A thin aluminium 6061 blade has air channels milled into one face, and each needs a lid. The channel is 3.5 mm wide with round ends, whose centres are 148.7 mm apart. It carries air at 0.5 bar below the room and must not leak.

Take the channel's centre line as datum. The blade's edge is 5.0 mm away on one side, and at least 1 mm of blade must remain there beside whatever recess the lid needs. The blade is 3.0 mm thick. The channel takes 1.0 mm below the lid, and at least 1 mm of floor must remain under that. A hard seat, 0.55 mm wide, runs round the channel for the lid to stop on.

The outer face must finish level with the blade within 0.02 mm. The blade works in a clean room at room temperature. Each blade has two channels, so we need 400 lids a year.

A plain flat strip with round ends does this job. It is 6.3 mm wide and 155 mm long, so it overlaps the channel by 1.4 mm all round. The seat takes 0.55 mm of that, and the other 0.85 mm is for an epoxy bond, which also makes the seal. A recess with 0.15 mm clearance a side still leaves 1.7 mm of blade at the near edge.

The thickness is 0.7 mm, which leaves 1.3 mm of floor under the channel. Air pressure over the 3.5 mm span bends the strip to only about 1 MPa, so strength doesn't set the thickness.

It is aluminium 6061-T6 like the blade, so the two expand alike and the long bond isn't sheared. The outline is laser cut from sheet. Both faces are then ground, because the thickness decides how level the lid sits. Hard anodising follows, with the bond faces masked. Grinding alone can't promise the 0.02 mm, because the recess has its own tolerance in depth, and the 0.05 mm coat, which raises the outer faces of lid and blade alike by about 0.025 mm, varies a little. So lid and blade are lapped level together once the epoxy has cured. The strip is the same end for end, so the only thing to watch in fitting is that the masked face goes down.

The model, in CadQuery:

```python
"""Channel cover."""

import cadquery as cq

REAR_ROW_Y = 7.8
SUCTION_Y = 156.5
COVER_W = 6.3
COVER_T = 0.7
CHANNEL_RUN = SUCTION_Y - REAR_ROW_Y

result = (
    cq.Workplane("XY")
    .slot2D(CHANNEL_RUN + COVER_W, COVER_W, 90)
    .extrude(-COVER_T)
)
```
